Air that slips over or under the condenser's fins cools nothing. Please design a seal for these two slots in our benchtop chiller, if possible one piece that fits both.

From the fin pack's lower left front corner, in mm (x right, y back, z up), the fins fill x 0 to 208.4, y 0 to 44 and z 0 to 210. They are aluminium, 0.15 thick at a pitch of 2.54, and their free edges bend easily. The base lies at z -7.9 and the shelf's underside at z 217.8. The end plates' inner faces are at x 0 and 210.2. The fan shroud's rims reach back to y 2.

The condenser is lowered onto the base. The shelf comes down last and slides its final 25 mm forward. The fins may reach 75 °C. Two go into each chiller, so 3,000 a year.

Both slots together are 210.2 × (7.9 + 7.8) = 3,300 mm², an easy way round a fin face of 43,800 mm². The seal must close them without bending fins 0.15 mm thick, so it is soft closed-cell foam, die cut from 10 mm sheet. The foam is EPDM, which stands the fins' 75 °C; polyethylene foam would soften and stay flat. The sheet has an acrylic adhesive back: the lower piece is stuck to the base, and the upper one to the shelf's underside, so that it travels with the shelf.

At 10 mm high it is squeezed by 2.1 mm under the fins and 2.2 mm over them, about a fifth. That takes up tolerances in the fins and the sheet metal. The condenser comes straight down on the lower piece. The shelf slides its last 25 mm forward, along the fins' edges, so the upper piece doesn't bend them.

The bar is as long as the fin pack, 208.4 mm. This leaves 1.8 mm open at the right end plate, only about 14 mm² in each slot. Its section is 10 × 10 mm, and the same piece serves above and below: its adhesive face goes down on to the base, or up against the shelf, and never towards the fins. Its place is just behind the shroud's rims.

The part in build123d (millimetres):

```python
"""Air seal, drawn unsqueezed.

The fin pack's lower left front corner is at x -97, y 320; z starts at the bar's underside.
"""

from build123d import *

LEFT, RIGHT = -1, 1
FOAM = 10
FINS = 83
FIN = 0.15
FIN_PITCH = 2.54
FIN_X = -97
PACK = {LEFT: FIN_X, RIGHT: FIN_X + (FINS - 1) * FIN_PITCH + FIN}
SHROUD_Y = 298
SHROUD_RIM = 24
SEAL_Y = SHROUD_Y + SHROUD_RIM + 1


def block(xs, ys, zs, mode=Mode.ADD):
    with Locations((min(xs), min(ys), min(zs))):
        Box(*(max(span) - min(span) for span in (xs, ys, zs)), align=Align.MIN, mode=mode)


with BuildPart() as seal:
    block(PACK.values(), (SEAL_Y, SEAL_Y + FOAM), (0, FOAM))

result = seal.part
```
